Fitters lose loose caps. This part ties a screw cap to the front of a motor controller, so that it can be unscrewed five turns, lifted out and left hanging.

Zero is the cap's axis at its sealing rim; x right, y up, heights toward the fitter.

- The cap has a groove 30.5 across, between heights 1.1 and 2.2. The collar below it is 34.5 across, the thread 30. The cap must turn without winding up the tether.
- The cover offers a post at (15.5, -28) with a hole 2.5 across and 3 deep. Its top is at height -9.
- The rim's own collar is 35.6 across, widening to 36.2 at height -9.
- Sockets 15 across stand at (0, -35.5) and (27.5, -20.5), up to height -1, and take cables.

Only the cap's weight and a fitter's tug load it. Splash water, -10 to 40 °C, 10,000 a year.

One soft moulding does three jobs: ring, strap and stud. It is injection moulded in TPE, because the ring has to stretch over the cap's collar: 34.5 against 30.8 is 12%.

In the groove the ring is free. It is 0.9 thick in 1.1 and has 0.15 of room all round, so the cap turns and the strap stays where it is.

The strap is a folded loop of band, 1.4 thick and 6 deep, which bends and stretches when the cap is lifted. It starts 18.4 below the axis and so hangs just clear of the rim's collar, and it passes above the lower socket without touching it. Whether the cap comes right out and hangs aside is to be tested.

A stud 3.4 thick reaches down from the strap's level to the post, 11.1 in all. Below it are two barbs, 3.0 across and 2.8 long together. They squeeze into the 2.5 hole and stop short of its bottom.

The barbs are glued in, with a primer that suits the TPE, and the stud is held down until the glue has set. The hole is plain, so the barbs have no edge to catch behind, and by friction alone they would not withstand a tug: in TPE with a modulus of 5 MPa they press on its wall with some 15 N, and at a friction of 0.5 they would slip out at about 8 N. Glued, at 1 MPa, the 22 mm² of wall hold 22 N, which is to be proved by pulling samples.

The keeper, which joins the stud to the strap, is as deep as the band and spreads into its outside without sharp corners. Inside the loop its flat end meets the band in two blunt corners, of over 110°, which are not rounded; the pulled samples must show that no tear starts there. Its neck is 3.2 wide and 6 deep, over twice the band's section. A plain bar of half that depth, running only 0.4 into the loop, would leave a neck 1.5 wide and 3 deep, about half the band's section, with sharp corners where it can tear.

CAD program (build123d, mm):

```python
"""Cap tether. A ring that turns in the cap's groove, and a folded strap whose end is studded to the cover."""

import math
from build123d import *

CAP_PAD = 82
CAP_SEAT = 91
CAP = 34.5
CAP_GROOVE, CAP_GROOVE_Z = 30.5, (1.1, 2.2)  # for the tether's ring
TETHER_RING, TETHER_TOP, TETHER_BAND, TETHER_DEPTH = 0.9, CAP_GROOVE_Z[1] - 0.1, 1.4, 6
TETHER_STUD, TETHER_PEG = (15.5, -28), 2.5  # from the cap's axis; in the cover's anchor
TETHER_BARB = (3, 1.4)  # two on the peg, which is glued in
UP = (Align.CENTER, Align.CENTER, Align.MIN)
DOWN = (Align.CENTER, Align.CENTER, Align.MAX)


def level(z):
    return Plane.XY.offset(z)


def rounded(points, grow=0.0):
    """A face through corners (x, y, radius), listed anticlockwise, and grown all round."""
    bends = []
    for before, (x, y, radius), after in zip(points[-1:] + points[:-1], points, points[1:] + points[:1]):
        come, go = Vector(x - before[0], y - before[1]).normalized(), Vector(after[0] - x, after[1] - y).normalized()
        corner = Vector(x, y) + Vector(come.Y + go.Y, -come.X - go.X) * (grow / (1 + come.dot(go)))
        turn = math.atan2(come.cross(go).Z, come.dot(go))
        radius = radius and radius + (grow if turn > 0 else -grow)
        reach, inset = radius * math.tan(abs(turn) / 2), radius / math.cos(turn / 2) - radius
        bends.append((corner - come * reach, corner + (go - come).normalized() * inset, corner + go * reach))
    edges = []
    for bend, following in zip(bends, bends[1:] + bends[:1]):
        if bend[0] != bend[2]:
            edges.append(Edge.make_three_point_arc(*bend))
        edges.append(Edge.make_line(bend[2], following[0]))
    return Face(Wire(edges))


anchor = CAP_PAD - CAP_SEAT
with BuildPart() as tether:
    with BuildSketch(level(TETHER_TOP)):
        Circle(CAP / 2 - 0.4)
        with Locations((0.5, -CAP / 2)):
            Rectangle(11, 3)
        Circle(CAP_GROOVE / 2 + 0.15, mode=Mode.SUBTRACT)
    extrude(amount=-TETHER_RING)
    loop = [(-5, -18.4, 1.6), (-5, -25, 2.5), (5, -27, 8), (14, -23, 1.6), (6, -18.4, 6)]
    extrude(level(TETHER_TOP) * (rounded(loop) - rounded(loop, -TETHER_BAND)), -TETHER_DEPTH)
    with BuildSketch(level(TETHER_TOP)):
        add(rounded([(9.6, -24.9, 0), (10.6, -24.45, 1), (15.1, -30.5, 1.7), (18, -28.4, 1.7), (14, -23, 2), (10.2, -20.9, 0)]))  # keeper, spread into the band
    extrude(amount=-TETHER_DEPTH)
    with Locations((*TETHER_STUD, anchor)):
        Cylinder(1.7, TETHER_TOP - anchor, align=UP)
        with Locations((0, 0, 0), (0, 0, -TETHER_BARB[1])):
            Cone(TETHER_PEG / 2 - 0.05, TETHER_BARB[0] / 2, TETHER_BARB[1], align=DOWN)

result = tether.part
```
